Behind the elbow of a painting robot, three servo motors stand out of the open end of the upper arm's box. They need a housing that holds purge air at up to 0.2 bar and comes off for service.

Datum: the housing's seat, origin on the middle motor's axis, y away from the elbow.

- Seat: the box's end, 166 mm wide, from y = -71 to 68, its two upper corners bevelled, 13 mm across and 26 mm down. It has a gasket and M6 threads at (±76, 26), (±76, -37), (±43, 59) and (±50, -63).
- Motors: 40 mm square, at x = -41, 0 and 41, reaching 113 mm from the seat; the last 19 mm is a round encoder, 36 mm across. Plugs and cables leave them toward -y, and need 25 mm there.
- With the elbow folded hard on its stop, the lower arm's back, 122 mm wide with edges rounded by 11, rises in a line from y = -106 at the seat to y = -59 at 134 mm.
- Under the housing, a heel of the upper arm runs back 57 mm from the seat, with its top at y = -72.
- Paint mist, solvent wiping. 300 a year.

The housing continues the box's section and is 134 mm long, which leaves 16 mm behind the motors for air and leads, and just under 6 mm, measured square to the wall, where the end slopes. It is a sand casting in A356 with a 5.5 mm wall. A deep box with recesses suits a pattern at this volume, and all sides taper by 1.5 degrees so that it draws.

The lower arm decides the belly. Near the far end its back would cut into a plain box. A channel 114 mm wide therefore runs along the belly from 10 mm above the seat, with its floor at y = -56 or higher, and the arm's back enters it. The same channel gives access to the two lower screws. A second one, 100 mm wide, serves the upper two, and the four at the sides have flutes of their own. At the seat the belly is at y = -71, only 1 mm above the heel. A sand casting can be out by as much, so any excess there is ground off before painting.

All eight heads sit on an 8 mm flange, outside the purged room. The air's lift is about 460 N, or 58 N a screw. The far end slopes toward the upper side, and the outside is painted.

The model, in CadQuery:

```python
"""Rear cover. z runs out from its rim, which the squeezed gasket holds 0.85 mm off the box's end."""

from math import radians, tan
import cadquery as cq

FOREARM_Z = 175
DRAFT = 1.5
COVER_WALL = 5.5
FLUTE_R = 7
LUG_R = 12
COVER_FLANGE = 8
SPOT_FACE = 2
BOX_HALF, BOX_LOW, BOX_TOP, BOX_BEVEL, REAR_LENGTH = 83, 104, 243, 26, 134
CLEARANCE, HEAD = 6.6, 10  # M6
SIDE_SCREWS = [(s * 76, y) for s in (1, -1) for y in (26, -37)]
REAR_SCREWS = SIDE_SCREWS + [(43, 59), (-43, 59), (50, -63), (-50, -63)]

length, taper = REAR_LENGTH, REAR_LENGTH * tan(radians(DRAFT))
floor = COVER_FLANGE + SPOT_FACE


def pad(width, height, r):
    return cq.Sketch().rect(width, height).vertices().fillet(r)


def slot(spot, r, z):
    """A round-ended slot that runs outward from a side screw and widens from its floor at z."""
    x, y = spot
    middle = x + 12 if x > 0 else x - 12
    end_r = r + taper
    return (
        cq.Workplane("XY", origin=(middle, y, z))
        .slot2D(24 + 2 * r, 2 * r)
        .workplane(offset=length)
        .slot2D(24 + 2 * end_r, 2 * end_r)
        .loft()
    )


def rear_outline(inset, z):
    """The box's section as seen from behind. Back and belly slope by 2 degrees from the middle."""
    side, bevel = BOX_HALF - inset, BOX_BEVEL - inset / 4
    low, top = BOX_LOW - FOREARM_Z + inset, BOX_TOP - FOREARM_Z - inset
    fall = lambda x: x * tan(radians(2))
    half = [
        (side - 6, low + fall(side - 6)),
        (side, low + 12),
        (side, top - bevel),
        (side - bevel / 2, top - fall(side - bevel / 2)),
    ]
    points = [(0, low), *half, (0, top), *((-x, y) for x, y in reversed(half))]
    wire = cq.Wire.makePolygon([cq.Vector(x, y, z) for x, y in points], close=True)
    return wire.fillet2D(5, [v for v in wire.Vertices() if abs(v.X) > 1])


def lofted(*sections):
    return cq.Workplane(obj=cq.Solid.makeLoft(list(sections), True))


def slope(drop):
    """The wedge that is taken off the upper end."""
    return (
        cq.Workplane("YZ", origin=(-100, 0, 0))
        .polyline([(3 - drop, length + 5), (90, length + 5), (90, length - 66 - drop * 0.8)])
        .close()
        .extrude(200)
    )


def rear_channels(z, grow=0):
    """The wide channels in the rear cover's back and belly, each with two screws."""
    channels = []
    for w, y in ((100, 72), (114, -76)):
        near, far = (pad(w + 2 * g, 40 + 2 * g, FLUTE_R + g) for g in (grow, grow + taper))
        channels.append(
            cq.Workplane("XY", origin=(0, y, z))
            .placeSketch(near, far.moved(cq.Location(cq.Vector(0, 0, length))))
            .loft()
        )
    return channels


# The outside, with the open channels in which the screws sit
body = lofted(rear_outline(0, 0), rear_outline(taper, length)).cut(slope(0))
body = body.faces().filter(lambda f: f.normalAt().z > 0.5).edges().fillet(4)
for channel in [slot(spot, FLUTE_R, floor) for spot in SIDE_SCREWS] + rear_channels(floor):
    body = body.cut(channel)

# The hollow, less the walls behind the channels
room = lofted(
    rear_outline(COVER_WALL, 0),
    rear_outline(COVER_WALL + taper, length - COVER_WALL - 3),
    rear_outline(COVER_WALL + taper + 3, length - COVER_WALL),
).cut(slope(9))
for bulge in [slot(spot, LUG_R, 0) for spot in SIDE_SCREWS] + rear_channels(0, 5):
    room = room.cut(bulge)
largest = max(room.solids().vals(), key=lambda s: s.Volume())

# A cast cover: its outside less its hollow, drilled and spot-faced
result = (
    body.cut(cq.Workplane(obj=largest))
    .copyWorkplane(cq.Workplane("XY", origin=(0, 0, floor)))
    .pushPoints(REAR_SCREWS)
    .cboreHole(CLEARANCE, HEAD + 1, SPOT_FACE)
)
```
